- Closes the servo's opening in a wing's lower skin and carries the servo, so both come out together.
- Datum: the middle of the servo's top face. The servo lies on its side; its spindle points outboard, 10 mm behind the middle along the chord. One cover must serve left and right wings: turned half round, it has the spindle on its other side.
- Servo: case 40 × 20 mm, lug holes on 48 × 10 mm, lugs' undersides 10.5 mm inboard of the datum.
- Opening: 63 mm along the chord by 55 mm, centred 15 mm inboard. The wing's surface lies about 11 mm below the datum.
- A frame in the wing, 60 × 34 mm and centred 12.5 mm inboard, ends flush with the cover's inner face and is solid at its corners. Between them it leaves room for the servo's lugs and what holds them: 55.6 mm along the chord, from 5.3 to 18.8 mm inboard, and 20.4 mm high from the cover's inner face.
- The servo's arm, 3.5 mm thick and 22 long, reaches down through the cover, 2 to 5.5 mm outboard of the datum, and swings ±23°.
- Rod force at stall: 136 N along the chord.
- 160 a year.

A flat lid with two upright posts would need several pieces in sheet. Printed in PA12 it is one, and the servo can be screwed on at the bench.

The plate is 62 × 54 mm, which leaves 0.5 mm to the opening all round, and 1.2 mm thick to stay near flush. The posts are 7.3 × 8 mm and 19 mm high, one at each end of the case, with 2.3 mm holes for the lugs' self-tapping screws. At stall the 3 N m becomes about 62 N up on one post and down on the other, as they stand 48 mm apart. Four screws beside them pass that into the frame's corners. The rod also pushes the servo along the chord with 136 N. The plate carries that flat to the same four screws, which have only 0.1 mm of play in their holes. As the rod runs about 11 mm below the plate, the posts' tops tend to lean against the push, not with it. Where the thin plate gives, the frame stops them: it stands 0.3 mm beyond each post's end.

At the plate the swinging arm needs about 9 mm either side of its spindle. The slot is 42 mm long and centred, so it clears the arm with the spindle on either side. One cover therefore fits left and right wings.

The model, in FreeCAD:

```python
"""Servo cover. The servo is screwed by its lugs to two posts on it. Its origin lies just over the middle of the servo's top face; the arm's slot serves either wing"""

import FreeCAD as App
import Part
from FreeCAD import Vector

SERVO_CASE = (40, 20, 38)
SERVO_LUG_Z = (-10.5, -8)
SERVO_HOLES = (48, 10)
ARM_Z = (2, 5.5)
SERVO_Z = -0.5
COVER_SIZE, COVER_T, COVER_Y, COVER_SCREWS, ARM_SLOT = (62, 54), 1.2, -15, (51, 23), (42, 5.5)
SERVO_FRAME_Y = -12.5
SERVO_FRAME_Z = (-10.6, 12)
SERVO_POST = (7.3, 8, 19)


def rounded_plate(size, radius, y, z):
    """A plate of the cover's thickness with rounded corners, its middle at y and its underside at z."""
    length, width = size
    box = Part.makeBox(length, width, COVER_T, Vector(-length / 2, y - width / 2, z))
    upright = [e for e in box.Edges if abs(e.tangentAt(e.FirstParameter).z) > 0.9]
    return box.makeFillet(radius, upright)


z0, (post_l, post_w, post_h) = SERVO_FRAME_Z[0], SERVO_POST
bottom = z0 - COVER_T

cover = rounded_plate(COVER_SIZE, 2, COVER_Y, bottom)
holes = [rounded_plate(ARM_SLOT, 1, sum(ARM_Z) / 2, bottom)]
posts = []
for side in (-1, 1):
    x = side * (SERVO_CASE[0] + 0.4 + post_l) / 2
    posts.append(Part.makeBox(post_l, post_w, post_h, Vector(x - post_l / 2, SERVO_LUG_Z[0] - post_w, z0)))
    for end in (-1, 1):
        screw = Vector(side * COVER_SCREWS[0] / 2, SERVO_FRAME_Y + end * COVER_SCREWS[1] / 2, bottom)
        holes.append(Part.makeCylinder(1.55, COVER_T, screw))
        lug = Vector(side * SERVO_HOLES[0] / 2, SERVO_LUG_Z[0], SERVO_Z + end * SERVO_HOLES[1] / 2)
        holes.append(Part.makeCylinder(1.15, post_w, lug, Vector(0, -1, 0)))

result = cover.multiFuse(posts).cut(holes).removeSplitter()
Part.show(result)
```
